Design the upright frame that joins a toy robot's torso to its head and carries both arms and a gearbox.

- Datum: x = 0 at the left shoulder, y = 0 at the gearbox's lowest peg, z = 0 at mid-thickness, z forward.
- Below: two rods with upward-facing 7.8 mm holes at x = 0 and 40, top faces at y = -5.
- Above: a rod with downward-facing 7.8 mm holes at x = 0 and 40, underside at y = 45.
- Gearbox behind, its face at z = -5: 7.88 mm pegs, 5 mm long, at (10, 40), (30, 40) and (20, 0).
- Arm pins from the front at (0, 10) and (40, 10): 7.86 mm stems that click out behind a 10 mm thickness.
- A 7.4 mm axle turns through at (20, 30); its gear starts at z = 5.5.
- Load: 5 N when the robot is lifted by its head.
- 50,000 a year; kit grid 10 mm, holes 7.8 mm.

Every interface falls on the 10 mm grid, so a square ring of kit holes serves them all: 50 x 50 mm outside, 10 mm thick, with 16 holes. The 30 mm opening lets the axle through with 1.3 mm to spare under the top bar.

The rods above and below have holes facing the frame, so it grows its own pegs: four hollow ones at the corners, 7.88 mm across and 5 mm long. Each grips on three lands with an estimated 10 N, so two together hold the 5 N of a robot lifted by its head.

I choose moulded ABS. Pockets 2.5 mm deep in both faces thin the walls there to about 1 mm, and 4 mm webs tie neighbouring hole rings together. The middle 5 mm of the thickness stays uncored: beside the holes its plastic is up to 3.9 mm thick, which sets the cooling time and may leave faint sinks in the bars' sides. The mould parts at mid-thickness, so the face holes need no slides. Two slides, above and below, core the pegs.

The model, in CadQuery:

```python
"""Neck frame."""

from math import cos, radians, sin, tan
import cadquery as cq

GRID = 10
HALF = GRID / 2
HOLE = 7.8
PEG = 7.88
PEG_BORE = 5.4
RELIEF, OFF_CENTRE = 0.15, 0.4  # pins and pegs grip on three lands, and their wall springs between them: 10 to 40 N in or out
PEG_LONG = 5
LEAD_IN = 0.4
RING, POCKET_DEEP = 9.8, 2.5
DRAFT = 0.6
KIT_DRAFT = 1
PEG_LAND, HOLE_LAND, EASED = 2.9, 2.2, tan(radians(KIT_DRAFT))  # pegs and holes are parallel so far, and then drafted too little to lose their grip


def polar(radius, angle, about=(0, 0)):
    return about[0] + radius * cos(radians(angle)), about[1] + radius * sin(radians(angle))


def turned(*profile):
    """A solid of revolution about Z from (radius, z) corners."""
    return cq.Workplane("XZ").polyline(profile).close().revolve(360, (0, 0, 0), (0, 1, 0))


def shank(profile, across=PEG, draft=0):
    """A turned pin or peg of that diameter, cut down to three lands with a shallow relief between them."""
    top = max(z for r, z in profile)
    pin = turned(*profile)
    radius = across / 2 - RELIEF + OFF_CENTRE + (top + 1) * tan(radians(draft))
    for angle in (0, 120, 240):
        pin = pin.intersect(
            cq.Workplane("XY", origin=(*polar(OFF_CENTRE, angle), -1)).circle(radius).extrude(top + 1, taper=draft)
        )
    return pin


def peg(root=0.0, long=PEG_LONG):
    """A hollow peg, standing on z = 0, that grips a kit hole over nearly all its length."""
    r, bore = PEG / 2, PEG_BORE / 2
    return shank([(bore, -root), (r, -root), (r, PEG_LAND), (r - (long - LEAD_IN - PEG_LAND) * EASED, long - LEAD_IN), (r - LEAD_IN, long), (bore + 0.1, long)],
                 draft=DRAFT)


def kit_hole(long):
    """A hole along Z, drafted toward both mouths."""
    r, mouth = HOLE / 2, HOLE / 2 + (long / 2 - HOLE_LAND) * EASED
    return turned((0, -long / 2), (mouth, -long / 2), (r, -HOLE_LAND), (r, HOLE_LAND), (mouth, long / 2), (0, long / 2))


def make_frame(count, pegs=()):
    """A square frame, one cell wide, with a hole through the face of every cell. pegs: (column, row, direction along Y)."""
    last = count - 1
    holes = [(GRID * i, GRID * j) for j in range(count) for i in range(count) if i in (0, last) or j in (0, last)]
    webs = [(x + dx / 2, y + dy / 2) for x, y in holes for dx, dy in ((GRID, 0), (0, GRID)) if (x + dx, y + dy) in holes]
    long, middle, rim = GRID * count, GRID * last / 2, GRID - HOLE
    inside = long - 2 * GRID

    # upper half, drafted from the middle plane
    top = cq.Workplane("XY", origin=(middle, middle, HALF))
    opening = top.rect(inside + 2 * HALF * EASED, inside + 2 * HALF * EASED).extrude(-HALF, taper=KIT_DRAFT)
    half = (
        cq.Workplane("XY", origin=(middle, middle, 0))
        .placeSketch(cq.Sketch().rect(long, long).vertices().fillet(0.5))
        .extrude(HALF, taper=KIT_DRAFT)
        .cut(opening)
    )

    # cored between the holes
    floor, spread = HALF - POCKET_DEEP, POCKET_DEEP * EASED
    inner = inside + rim + 2 * spread
    inner_wall = cq.Workplane("XY", origin=(middle, middle, floor)).rect(inner, inner).extrude(POCKET_DEEP, taper=KIT_DRAFT)
    rings = cq.Workplane("XY", origin=(0, 0, floor)).pushPoints(holes).circle(RING / 2 + spread).extrude(POCKET_DEEP, taper=KIT_DRAFT)
    ribs = cq.Workplane("XY", origin=(0, 0, floor)).pushPoints(webs).rect(4 + 2 * spread, 4 + 2 * spread).extrude(POCKET_DEEP, taper=KIT_DRAFT)
    cores = (
        cq.Workplane("XY", origin=(middle, middle, HALF))
        .rect(long - rim, long - rim)
        .extrude(-POCKET_DEEP, taper=KIT_DRAFT)
        .cut(inner_wall)
        .cut(rings)
        .cut(ribs)
        .solids()
        .filter(lambda core: core.Volume() > 2 * POCKET_DEEP)  # the slivers at the outer corners stay solid
    )
    half = half.cut(cores)
    rod = half.union(half.mirror("XY"))

    stub = peg(0.2).val()
    for i, j, way in pegs:
        side = cq.Plane(origin=(GRID * i, GRID * j + way * HALF, 0), xDir=(0, 0, 1), normal=(0, way, 0))
        rod = rod.union(cq.Workplane(obj=stub.moved(cq.Location(side))))

    hole = kit_hole(GRID).val()
    return rod.cut(cq.Workplane("XY").pushPoints(holes).eachpoint(lambda at: hole.moved(at)))


result = make_frame(5, pegs=((0, 0, -1), (4, 0, -1), (0, 4, 1), (4, 4, 1)))
```
